A hose swivel on an underwater robot hangs in front of the deck that must hold it, and a pair of these brackets, 20 a year, bridges the gap. The datum is the deck's underside at the middle of its front rib. The deck begins 79 mm ahead and has a window from 11 mm behind. Two ribs, 8 mm thick and 40 mm deep, run across at 0 and 66 mm behind. The swivel's body leans back 12°; its rear flat runs from 120 mm ahead and 38 mm down to 126 mm ahead and 67 mm down, and lies 33 mm from the hose's axis. Above the body, a coupler of 55 mm radius turns about that axis. A vertical 10 mm rod stands on the centreline 12 mm ahead. The float below has a slot 42 mm wide, 88 mm deep and reaching 88 mm behind. A snagged hose pulls with 1000 N, up or rearward.

The pull acts about 155 mm ahead of the front rib, so the bracket should be deep in the direction of the load and hold at more than one place. A plate standing on edge does that: 8 mm of 304, laser-cut and welded.

Each plate is 188 mm long and 82 mm high. It is welded to the swivel's flat, under the deck and to both ribs. A slot 8.3 mm wide and 40 mm deep lets the front rib pass through uncut, and the rear edge butts against the second rib.

The upper edge stays at the level of the swivel's top until it is 65 mm from the hose's axis, 10 mm outside the coupler. Only behind that does it rise to the deck.

Under the slot 40 mm of height remains. Two plates give 2 × 8 × 40²/6 = 4270 mm³, and 155 N m makes 36 MPa there. The joints' own stress needs a pull test. The plates are set 14 mm apart, which clears the rod by 2 mm a side.

The part in FreeCAD (millimetres):

```python
"""Swivel bracket."""

import math
import FreeCAD as App
import Part
from FreeCAD import Vector

RISER_TOP = Vector(0, -173, 740)
RISER_LEAN = 12
NIPPLE_L = 52
SWIVEL_CAP_T = 6
SWIVEL_L = 30
SWIVEL_FLAT, COUPLER_R = 33, 55  # room for the cam ears of a coupler
BRACKET_T = 8
BRACKET_H = 82
BRACKET_RISE = -84
RAIL_TOPS = (318, 714)
DECK_Z = RAIL_TOPS[1]
RIB_Y = 33
RIB_T = 8
RIB_H = 40


def outline(*points):
    """A face through points (x, y) or (x, y, corner radius)."""
    corners = [Vector(p[0], p[1], 0) for p in points]
    bends = []
    for i, p in enumerate(points):
        corner = corners[i]
        if len(p) > 2:
            back = (corners[i - 1] - corner).normalize()
            ahead = (corners[(i + 1) % len(corners)] - corner).normalize()
            half = back.getAngle(ahead) / 2
            length = p[2] / math.tan(half)
            middle = corner + (back + ahead).normalize() * (p[2] / math.sin(half) - p[2])
            bends.append((corner + back * length, middle, corner + ahead * length))
        else:
            bends.append((corner,))
    edges = []
    for i, bend in enumerate(bends):
        edges.append(Part.LineSegment(bends[i - 1][-1], bend[0]).toShape())
        if len(bend) > 1:
            edges.append(Part.Arc(*bend).toShape())
    return Part.Face(Part.Wire(edges))


RISER = App.Placement(RISER_TOP, App.Rotation(Vector(1, 0, 0), -RISER_LEAN))  # z = 0 at the nipple's mouth
SWIVEL_Z = -NIPPLE_L - SWIVEL_CAP_T


def on(place, x=0, y=0, z=0):
    """A point of a place, in the robot's coordinates."""
    return place.multVec(Vector(x, y, z))


def make_swivel_bracket():
    """Drawn in the side view, x rearward and y up, in the robot's coordinates: the deck's underside at the middle of its front rib lies at (-33, 714). It is welded to the body's flat, under the deck and across both ribs, and stays clear of a coupler."""
    top, foot, knee = [tuple(on(RISER, 0, y, z))[1:] for y, z in ((SWIVEL_FLAT, SWIVEL_Z - 1), (SWIVEL_FLAT, SWIVEL_Z - SWIVEL_L + 2), (COUPLER_R + 10, SWIVEL_Z - 1))]
    low, rear = DECK_Z - BRACKET_H, RIB_Y - RIB_T / 2
    bracket = outline(
        top,
        foot,
        (knee[0] - 10, low, 15),
        (-RIB_Y, low, 40),
        (rear, DECK_Z - RIB_H),
        (rear, DECK_Z),
        (BRACKET_RISE, DECK_Z),
        (BRACKET_RISE - 14, knee[1], 12),
        (*knee, 20),
    ).extrude(Vector(0, 0, BRACKET_T))
    slot_w = RIB_T + 0.3
    slot = Part.makeBox(slot_w, 2 * RIB_H, 2 * BRACKET_T, Vector(-RIB_Y - slot_w / 2, DECK_Z - RIB_H, -BRACKET_T))
    return bracket.cut(slot)  # the front rib passes through


result = make_swivel_bracket()
Part.show(result)
```
